- Carries the idler roller of a toy treadmill on a display plate.
- Datum: the plate's top, under the middle of the axle. y runs along the axle, +x away from the other roller.
- Axle: 3 mm, 24 mm up, in two 3 x 10 x 4 bearings that are bonded in. It slides in and out by hand from the +y side; the -y side faces visitors and should look closed.
- Roller: 22 mm across, 43.2 mm over its hubs, located between the bearings' inner rings with 0.4 mm to spare at each end.
- The belt adds 0.5 mm to the roller's radius. A doll's shoe sweeps over at belt height, 35.5 mm; stay 2 mm below that.
- M3 screws come up through the plate at (4, -12) and (4, 12) and end 7.2 mm above it.
- Belt pull is about 3 N.
- Yearly need: one.

With 3 N of belt pull, strength decides nothing here; the bearings' line does. A single U-shaped block keeps both seats in one piece, so they can be reamed in line. It is filament-printed in PLA.

The cheeks are 10 mm thick and 44 mm apart, which gives the roller its 0.4 mm at each end. On the +y side the 10.03 mm seat runs right through the cheek, so the axle can pass. On the -y side it is blind: 4 mm for the bearing and a drill point behind it, and the outer face stays closed.

The block is 30.5 mm high. That leaves 1.5 mm over the bearings and stays 5 mm below the shoe's path.

The floor is 8 mm thick, so the screws end inside it, and the belt passes 4.5 mm above. M3 nuts drop into hexagon pockets from above and cannot turn, so the block is tightened from under the plate alone.

CAD program (CadQuery, mm):

```python
"""Front block."""

import math

import cadquery as cq

PLATE_T = 8
M3_CLEAR = 3.4
AXLE_Z = 32
BLOCK_L, BLOCK_W, BLOCK_H, BLOCK_FLOOR, CHEEK = 24, 64, 30.5, 8, 10
BLOCK_SCREWS, BLOCK_NUT_Z, BLOCK_NUT_TRAP = [(4, -12), (4, 12)], 4.4, 5.7
BEARING_D = 10
BEARING_W = 4
BEARING_SEAT = 10.03
DRILL_POINT = 3
LEAD_IN = 0.3
BASE = (True, True, False)

way = 1

gap, z = BLOCK_W / 2 - CHEEK, AXLE_Z - PLATE_T
end = (
    cq.Workplane("XY")
    .box(BLOCK_L, BLOCK_W, BLOCK_H, centered=BASE)
    .edges("|Z or >Z")
    .chamfer(0.8)
)
end = end.cut(
    cq.Workplane("XY", origin=(0, 0, BLOCK_FLOOR))
    .box(BLOCK_L, 2 * gap, BLOCK_H - BLOCK_FLOOR, centered=BASE)
)

floor = -way * (gap + BEARING_W)  # seats for two bearings 623, reamed in line
seat_r = BEARING_SEAT / 2
seats = (
    cq.Workplane("XY", origin=(0, 0, z))
    .polyline(
        [
            (0, way * BLOCK_W / 2),
            (seat_r + LEAD_IN, way * BLOCK_W / 2),
            (seat_r, way * (BLOCK_W / 2 - LEAD_IN)),
            (seat_r, -way * gap),
            (seat_r + LEAD_IN, -way * gap),
            (seat_r, -way * (gap + LEAD_IN)),
            (seat_r, floor),
            (BEARING_D / 2 - 0.1, floor),
            (0, floor - way * DRILL_POINT),
        ]
    )
    .close()
    .revolve(360, (0, 0), (0, 1))
)
end = end.cut(seats)

end = (
    end.faces("<Z")
    .workplane(origin=(0, 0, 0))
    .pushPoints(BLOCK_SCREWS)
    .cskHole(M3_CLEAR, M3_CLEAR + 2 * LEAD_IN, 90)
)
nuts = (
    cq.Workplane("XY", origin=(0, 0, BLOCK_NUT_Z))  # the nuts are trapped, and the screws end below the floor
    .pushPoints(BLOCK_SCREWS)
    .polygon(6, BLOCK_NUT_TRAP / math.cos(math.pi / 6))
    .extrude(BLOCK_FLOOR - BLOCK_NUT_Z)
)
end = end.cut(nuts)

result = end
```
